Current link between a drone's main switchgear and its power distribution board. It carries 350 A for ten minutes at a time and 920 A for a few seconds, at 67 V.

Put the datum midway between the two M8 threads of the board's terminal, which are 22 mm apart in line with the part. The terminal's top is 18 mm wide. The third M8 thread, on a round pole of 18 mm, lies on the same line, 126.6 mm from the datum and at the same height. Fuses on the board reach to 3 mm below this contact plane. A second link of opposite polarity runs alongside, its centreline 40 mm away at the board and further off at the other end.

Dropped tools and damp must not short the two. The M8 screws have heads of 13 mm, each under an insulating cap of 18 mm that reaches down to the link. The yearly need is 400.

All three contacts lie in one plane, so a straight flat bar does it, with no bends. Copper keeps it small: 22 × 4 mm is 88 mm², which carries 350 A at 4 A/mm². Over 127 mm the resistance is about 25 µΩ, so the loss is 3 W, and the copper soaks up a few seconds at 920 A.

The width of 22 mm spans the 18 mm contacts and leaves about 16 mm to the other bar at the closest place. Ends are round about the outer holes, so no corner sticks out. The holes are 9 mm, which lets the bar take up the tolerance between board and switchgear.

It is cut by laser and tumbled, since a burr would pierce the insulation. Then it is tinned against corrosion at the joints and coated with epoxy powder everywhere except on the contact faces and, on top, within a circle of 15 mm about each hole. There the screw heads clamp on tinned metal, since powder under them would creep and loosen the joints. The caps cover the heads and these bare rings.

The part in CadQuery (millimetres):

```python
"""Bus bar."""

import math
import cadquery as cq

CLEAR = {3: 3.4, 4: 4.5, 5: 5.5, 6: 6.6, 8: 9}  # ISO 273 clearance holes
TERMINAL_Y = 20
TERMINAL_PITCH = 22
BAR_T = 4
BAR_W = 22
SWITCH_X = 146
SWITCH_Y = 32
SWITCH_POLES = 40
BAR_RUN = (SWITCH_X - SWITCH_POLES / 2, SWITCH_Y - TERMINAL_Y)
BAR_HOLES = [(x, 0) for x in (-TERMINAL_PITCH / 2, TERMINAL_PITCH / 2, math.hypot(*BAR_RUN))]

first, last = BAR_HOLES[0][0], BAR_HOLES[-1][0]
result = (
    cq.Workplane("XY")
    .center((first + last) / 2, 0)
    .slot2D(last - first + BAR_W, BAR_W)
    .extrude(BAR_T)
    .cut(cq.Workplane("XY").pushPoints(BAR_HOLES).circle(CLEAR[8] / 2).extrude(BAR_T))
)
```
